Long tubular shafts drive a painting robot's wrist. This part joins the rear of each tube to its gearhead.

Datum: the gearhead's mounting face.

- Gearhead shaft: 14 mm diameter, 35 mm long, with a 17 mm shoulder over the first 5 mm from the face, and a key 5 mm wide and 25 long, centred 20 mm from the face and standing 2 mm proud.
- It passes a 40 mm hole in a 12 mm plate on that face.
- Tube: mild steel, 20 mm outside, 2 mm wall. The joint to it is permanent.
- Torque: 50 N m at peak, in both directions, up to 500 rpm.
- The shaft must not creep along the gearhead. Fitters reach it only through a side port 22 mm from the face.
- 1,200 a year.

Reversing torque and a permanent joint to a mild steel tube call for a weldable steel, so this is S355 turned from bar, 26 mm across and 55 long.

One end has a 14 mm bore, 30 mm deep, with a broached keyway 5.02 mm wide. At peak the key carries 50 / 0.007 = 7.1 kN on about 2 x 20 mm, or 180 MPa, half the steel's yield. That leaves 3.7 mm of wall over the keyway.

The other end is a socket 25 mm deep that takes the tube with 0.02 mm of play on the radius. It lines the tube up for a weld all round. The bore is reamed after welding, because heat pulls it.

Two M6 set screws, 120 degrees either side of the key, stop it creeping. They lie 16.5 mm from the end, which puts them under the side port when the part starts 5.5 mm from the gearhead's face.

The model, in build123d:

```python
"""Shaft end. z = 0 is its bored end, 5.5 mm from the gearhead's face; z runs away from the gearhead, and the key is on +x."""

import math
from collections import namedtuple
from build123d import *

PLAY = 0.02
KEYWAY_PLAY = 0.02
PITCH = {3: 0.5, 4: 0.7, 5: 0.8, 6: 1, 8: 1.25, 10: 1.5, 12: 1.75, 16: 2, 20: 2.5, 22: 1.5}
STUB_D = 14
KEY_W = 5
SHAFT_D = 20
COUPLING_D = 26
COUPLING_L = 55
COUPLING_SOCKET = 25
COUPLING_SCREW_AT = 16.5


def polar(r, angle):
    return (r * math.cos(math.radians(angle)), r * math.sin(math.radians(angle)))


def outline(corners):
    """A polygon of corners (x, y) or (x, y, radius)."""
    with BuildSketch() as sketch:
        with BuildLine():
            Polyline(*[c[:2] for c in corners], close=True)
        make_face()
        for c in corners:
            if len(c) > 2:
                fillet(sketch.vertices().sort_by_distance((*c[:2], 0))[0], c[2])
    return sketch.sketch


def broken(profile):
    """A turned profile of (r, z) or (r, z, chamfer), with its chamfers as points."""
    points = []
    for a, b, c in zip(profile[-1:] + profile[:-1], profile, profile[1:] + profile[:1]):
        points += [tuple(Vector(b[:2]) + (Vector(n[:2]) - Vector(b[:2])).normalized() * b[2])[:2] for n in (a, c)] if len(b) > 2 else [b]
    return points


def half_section(profile):
    return Plane.XZ * outline(broken(profile))


Holes = namedtuple("Holes", "plane points d depth kind head", defaults=("drill", None))  # kind: drill, tap or ream; head: a counterbore


def core_hole(t):
    """Diameter and full depth of the drill that goes first."""
    if t.kind == "tap":
        return round(t.d - PITCH.get(t.d, 0) + 0.01, 1), t.depth + 3 * PITCH.get(t.d, 0)
    return (round(t.d - (0.2 if t.d <= 13 else 0.5), 1), t.depth + 1) if t.kind == "ream" else (t.d, t.depth)


def drill(*tables):
    """Sinks each table's holes from its plane into the part that is being built."""
    for t in tables:
        r, (core, depth) = t.d / 2, core_hole(t)
        mouth = [(t.head[0] / 2, 0), (t.head[0] / 2, -t.head[1]), (r, -t.head[1])] if t.head else [(r, 0)]
        foot = [(r, -t.depth), (core / 2, -t.depth)] if t.kind == "tap" else [(r, -depth)]
        foot += [(core / 2, -depth)] * (t.d - core > 0.3)
        tool = Solid.revolve(half_section([(0, 0), *mouth, *foot, (0, -depth - 0.3 * core)]).face(), 360, Axis.Z)
        add([t.plane.location * Pos(*p) * tool for p in t.points], mode=Mode.SUBTRACT)


def radial(r, z, angle):
    return Plane((*polar(r, angle), z), x_dir=(0, 0, 1), z_dir=(*polar(1, angle), 0))


def coupling(r, lead):
    return [(r, 0, lead), (COUPLING_D / 2, 0, 1), (COUPLING_D / 2, COUPLING_L, 0.5), (SHAFT_D / 2 + PLAY, COUPLING_L, 0.5), (SHAFT_D / 2 + PLAY, COUPLING_L - COUPLING_SOCKET), (r, COUPLING_L - COUPLING_SOCKET)]


COUPLING = coupling(STUB_D / 2, 1)
COUPLING_SCREWS = [Holes(radial(COUPLING_D / 2, COUPLING_SCREW_AT, angle), [(0, 0)], 6, 9, "tap") for angle in (120, 240)]
COUPLING_KEYWAY = STUB_D / 2 + 2.3  # DIN 6885

with BuildPart() as end:
    revolve(half_section(COUPLING), Axis.Z)
    Box(COUPLING_KEYWAY, KEY_W + KEYWAY_PLAY, 200, align=(Align.MIN, Align.CENTER, Align.CENTER), mode=Mode.SUBTRACT)
    drill(*COUPLING_SCREWS)

result = end.part
```
